The front wheels of a factory vehicle carry barrel-shaped rubber rollers round their rims. Each roller needs a rigid core, on which the tread is cured.

- Datum: the roller's middle, on its axis.
- It turns on a fixed 25.4 mm axle.
- A needle bearing is pressed in at each end: 31.75 mm outside, 25 mm long, with a 42 mm thrust collar outside the core. The collar is 4.8 mm thick and sits on the core's end face. The two collars run between fixed shims, whose faces lie 280 mm apart.
- The finished tread is 120 mm in diameter in the middle and 88.4 mm at ±135 mm, on a smooth arc. The rubber should be about equally thick all along, and nowhere under 15 mm.
- Load: 12.5 kN, at any point along the tread.
- Smooth concrete, indoors.
- Ten per wheel, two such wheels: 240 a year.

Even rubber calls for a core that follows the tread. A true arc isn't needed: a cylinder of 82.55 mm over the middle 80 mm, with a straight cone to 54 mm at each end, keeps the tread between 17 and 20 mm thick everywhere.

It is turned from hollow bar in aluminium 6061-T6, 270 mm long, which makes 279.6 mm with the two collars, and leaves 0.4 mm of end play between the shims. With 12.5 kN in the middle and the bearings' centres 245 mm apart, it bends by 766 N m. That is 14 MPa, so weight rather than strength argues for aluminium.

The bore is 28.6 mm through the middle, 1.6 mm clear of the axle all round. Each end is opened to 31.72 mm for 26 mm, a 0.03 mm press on the bearing with 1 mm to spare behind it. A 0.5 mm chamfer leads the bearing in. There 11 mm of wall remains, and the end face backs the whole 42 mm collar.

The part in CadQuery (millimetres):

```python
"""Roller core."""

import cadquery as cq

LEAD = 0.5  # lead-in chamfer of bores, spigots and shaft ends
PRESS = 0.03  # interference of a bush or a drawn cup
TREAD = 270  # its length: the next roller takes the load before the floor reaches the end
CORE = (82.55, 54)  # the core's diameter in its middle and at its ends
CORE_BORE = 28.575
NEEDLE_D = 31.75
NEEDLE_LENGTH = 25


def barrel():
    middle, end = (d / 2 for d in CORE)
    return [(end, -TREAD / 2), (middle, -40), (middle, 40), (end, TREAD / 2)]


def core_profile():
    r, end = (NEEDLE_D - PRESS) / 2, TREAD / 2
    bore = [(r + LEAD, end), (r, end - LEAD), (r, end - NEEDLE_LENGTH - 1), (CORE_BORE / 2, end - NEEDLE_LENGTH - 1)]
    return barrel() + bore + [(r, -z) for r, z in bore[::-1]]


profile = core_profile()

result = cq.Workplane("XZ").polyline(profile).close().revolve(360, (0, 0, 0), (0, 1, 0))
```
